Four lines of 8, 10, 10 and 12 mm cross the shoulder axis of a robot arm inside its hollow hub. They should bend there and not wander as the arm swings through 125°, so they need something to be tied to.

The hub has a flat floor, square to the axis. Seen from the axis, it has two M6 threads: one 2 mm below, the other 28 mm below and 12 mm to the rear. The flat ends 44 mm below the axis, where pockets with screw heads begin. The lines cross the axis side by side, between 65 and 112 mm above the floor. The tie point should be behind them and off their path.

Only the weight and stiffness of the lines load it. They must not chafe. The hub is dry inside. 200 a year.

A bent strip of 3 mm S235 is enough, since it only steadies cables. At 200 a year, laser cutting and one bend need no tool of their own.

The foot lies flat on the hub's floor and takes both M6 screws in 6.6 mm holes. It reaches 42 mm below the axis, so it stays off the screw pockets. Two screws also stop it from turning when the lines tug.

At the rear edge a 26 mm wide leg is bent up square, with an inner radius of 3 mm. It stands 29 mm behind the axis and 62 mm high, so its tip ends 3 mm short of the nearest line's level. An 8 mm hole, 52 mm above the floor, takes the cable tie that goes round the bundle. The hole is drilled after bending. Tumbling takes off the burrs, and powder coating protects the steel.

A tightened tie draws the lines onto the leg's tip, and square corners and edges would chafe them there as the arm swings. So the tip's two corners are rounded to 5 mm and its edges to 1 mm, which runs out along the leg's sides. The laser cuts the corners, and the edges are ground round before bending.

The part in OpenSCAD (millimetres):

```openscad
// Hub bracket. The origin is on the shoulder axis, at the hub's floor; x points to the rear, y up the robot and z away from the floor.

$fn = 96;
eps = 0.01;

SHEET = 3;
CLEARANCE = 6.6;  // M6

HUB_BRACKET_SCREWS = [[12, -28], [0, -2]];
BEND_R = 3;
TIP_CORNER = 5;  // radii at the leg's tip, onto which the cable tie draws the lines
TIP_EDGE = 1;

// on the flat floor of the hub: corners [x, y, radius]
shape = [[-17, 13, 2], [-17, -9, 4], [4, -42, 6], [20, -42, 6], [20, 13, 0]];
cable_tie_hole = 8;
cable_tie_z = 52;

flange_x = 26;  // where the bend starts
flange_half = 13;  // half its width
flange_length = 56;  // the straight length beyond it

bend_end = SHEET + BEND_R;
tip = bend_end + flange_length;
narrow = flange_half - TIP_EDGE;
wide = flange_half + 7;  // the rounded outline flares past the leg's sides, so that the edges' rounding runs out there
leg_shape = [[-wide, 0, TIP_CORNER], [wide, 0, TIP_CORNER], [narrow, tip, TIP_CORNER], [-narrow, tip, TIP_CORNER]];

function xy(p) = [p[0], p[1]];
function unit(v) = v / norm(v);

// Centre of the arc that rounds corner i of a convex outline.
function arc_centre(points, i) =
    let (
        n = len(points),
        p = xy(points[i]),
        a = unit(xy(points[(i + n - 1) % n]) - p),
        b = unit(xy(points[(i + 1) % n]) - p)
    )
    p + (a + b) * points[i][2] / abs(cross(a, b));

module plate() {
    linear_extrude(SHEET)
        difference() {
            union() {
                hull() {
                    for (i = [0:3])
                        translate(arc_centre(shape, i)) circle(shape[i][2]);
                    translate([0, -flange_half]) square([shape[4][0], 2 * flange_half]);
                }
                translate([0, -flange_half]) square([flange_x, 2 * flange_half]);
            }
            for (place = HUB_BRACKET_SCREWS)
                translate(place) circle(d = CLEARANCE);
        }
}

function bend_arc(r, angles) =
    [for (a = angles) [flange_x + r * cos(a), bend_end + r * sin(a)]];

// The bend, which reaches a little into the plate and the leg.
module bend() {
    steps = 24;
    rotate([90, 0, 0])
        linear_extrude(2 * flange_half, center = true)
            polygon(concat(
                [[flange_x - 1, 0]],
                bend_arc(BEND_R + SHEET, [for (i = [0:steps]) -90 + 90 * i / steps]),
                [[flange_x + BEND_R + SHEET, bend_end + 1], [flange_x + BEND_R, bend_end + 1]],
                bend_arc(BEND_R, [for (i = [0:steps]) -90 * i / steps]),
                [[flange_x - 1, SHEET]]
            ));
}

// A disc as thick as the sheet, with both its edges rounded.
module rounded_disc(r, edge) {
    rotate_extrude()
        hull() {
            square([r - edge, SHEET]);
            for (y = [edge, SHEET - edge])
                translate([r - edge, y]) circle(edge);
        }
}

module leg() {
    intersection() {
        translate([flange_x + BEND_R, 0, 0])
            rotate([90, 0, 90])
                hull()
                    for (i = [0:3])
                        translate(arc_centre(leg_shape, i)) rounded_disc(TIP_CORNER, TIP_EDGE);
        translate([flange_x, -flange_half, bend_end])
            cube([10, 2 * flange_half, flange_length + 1]);
    }
}

difference() {
    union() {
        plate();
        bend();
        leg();
    }
    // cable tie hole
    translate([flange_x + BEND_R - eps, 0, cable_tie_z])
        rotate([0, 90, 0])
            cylinder(d = cable_tie_hole, h = SHEET + 2 * eps);
}
```
